A ratchet pawl has to rock on this pin for the life of the tool, and nobody should be able to lose it. The pawl is 12 mm wide with a 10 mm hole.

From the middle of the fork that holds it: the cheeks' inner faces are at 7 mm on each side and their outer faces at 14 mm. One cheek has a drilled 10 mm hole, the other an 8 mm hole. Round each hole, the outer face is a flat recess 24 mm across, open outwards.

The pawl pushes sideways with 4.2 kN in normal work and 7.6 kN when the handle is overloaded. Both cheeks must share that push. Fitting must not squeeze the fork onto the pawl. The place is wet, salty and gritty. 50,000 a year.

Permanent, cheap and made by the ten thousand: that is a cold-headed rivet, in C10C so that its tail can be spun over. A plain rivet would draw the cheeks together and pinch the pawl. This one has a 9.8 mm shoulder that seats on the inside of the far cheek, so the 7.9 mm tail and its formed head clamp that cheek alone.

The first head stands 0.5 mm off its cheek, which leaves the shoulder as the only seat. To make the near cheek carry its half, the shank under the head is 10.1 mm with a straight knurl that bites in the 10 mm hole. A 1 mm lead-in ends level with the cheek's inner face, clear of the pawl.

Taken as a freely supported beam, the pin sees 3.8 kN × 7.5 mm = 28.5 N·m at worst, or about 310 MPa. The headed wire yields at about 350 MPa, so the margin is thin but there.

The model, in FreeCAD:

```python
"""Pawl pin."""

import math

import FreeCAD as App
import Part
from FreeCAD import Vector

HEAD_W = 33
FORK_W = 14
SEAT_DEPTH = 2.5
RIVET_HEAD_D, RIVET_HEAD_H = 15, 4
RIVET_D = 9.8
TAIL_D = 7.9
KNURL_D, KNURL_L, KNURL_LEAD = 10.1, 6.5, 1  # straight knurl under the head, and its lead-in
RIVET_RELIEF = 0.5  # under the head, so that the shoulder alone seats
RIVET_AT = HEAD_W / 2 - SEAT_DEPTH + RIVET_RELIEF  # from the middle of the fork to the head
RIVET_L = 2 * RIVET_AT - RIVET_RELIEF
RIVET_SHOULDER = RIVET_AT + FORK_W / 2  # from the head to the inside of the far cheek


def rivet_head():
    dome_r = ((RIVET_HEAD_D / 2) ** 2 + RIVET_HEAD_H**2) / (2 * RIVET_HEAD_H)
    centre_z = RIVET_HEAD_H - dome_r
    base_angle = math.degrees(math.asin(-centre_z / dome_r))
    return Part.makeSphere(
        dome_r, Vector(0, 0, centre_z), Vector(0, 0, 1), base_angle, 90, 360
    )


def rivet_blank(length):
    """Origin under the head."""
    # The knurl's crests, 0.2 oversize to grip in a drilled hole, are left off
    knurl = Part.makeCylinder(KNURL_D / 2, KNURL_L, Vector(0, 0, -KNURL_L))
    lead = Part.makeCone(
        RIVET_D / 2, KNURL_D / 2, KNURL_LEAD, Vector(0, 0, -KNURL_L - KNURL_LEAD)
    )
    body = Part.makeCylinder(
        RIVET_D / 2,
        RIVET_SHOULDER - KNURL_L - KNURL_LEAD,
        Vector(0, 0, -RIVET_SHOULDER),
    )
    tail = Part.makeCylinder(TAIL_D / 2, length - RIVET_SHOULDER, Vector(0, 0, -length))
    return rivet_head().multiFuse([knurl, lead, body, tail])


far_head = rivet_head().mirror(Vector(0, 0, -RIVET_L / 2), Vector(0, 0, 1))
result = rivet_blank(RIVET_L).fuse(far_head).removeSplitter()
Part.show(result)
```
